Ballast under a small submarine's round hull keeps it upright. A first plate is already in place, and this one goes under it. Lengths run aft from the tower's axis, radii from the hull's axis.
- First plate: outer radius 67.6 mm, from -152 to +92, 34° to each side of straight down.
- Elastic polyurethane sealant bonds this plate to the first.
- Mass wanted: 0.75 to 0.85 kg, as low and as evenly spread as possible.
- Struts 43 mm across leave the hull at -112.5 and +96, their axes 56° from straight down.
- A water inlet with a 20 mm head sits at +107.4 and needs a spanner.
- The floor is at 94 mm; stay within 80 mm.
- Fresh water, knocks from stones.
- One piece a year.

The plate needs mass in a thin layer. Steel gives it at little cost: 244 x 83.3 x 5 mm at 7.85 g/cm³ is 0.80 kg.

A flat blank is cut and rolled to one radius. The hollow face has 67.7 mm, 0.1 more than the plate above, and the outside reaches 72.7 mm, 21 mm clear of the floor.

It spans 68°, as the first plate does. The struts' flanks come to about 38° from straight down at this radius, so a wider plate would soon meet them. Length also follows the first plate, which leaves about 5 mm to the inlet's head.

Ends and edges are plain. The cut edges are broken in a tumbling trough, so that the paint covers them against rust.

The model, in CadQuery:

```python
"""Outer keel plate.

The origin is on the hollow face, at the fore end of the port edge: x points aft, and the hull's axis lies 67.7 above.
The plate is drawn from straight down to 68 degrees on the +y side (starboard); turned back 34 degrees about the hull's axis, it hangs evenly.
"""

import cadquery as cq

PIPE_D = 125
KEEL_L = 244
KEEL_SPAN = 68
KEEL_T, KEEL_BED = 5, 0.1
KEEL_R = PIPE_D / 2 + KEEL_BED
radius = KEEL_R + KEEL_T + KEEL_BED

plate = (
    cq.Workplane("XZ")
    .polyline([(0, 0), (KEEL_L, 0), (KEEL_L, -KEEL_T), (0, -KEEL_T)])
    .close()
    .revolve(KEEL_SPAN, (0, radius, 0), (1, radius, 0))
)

result = plate
```
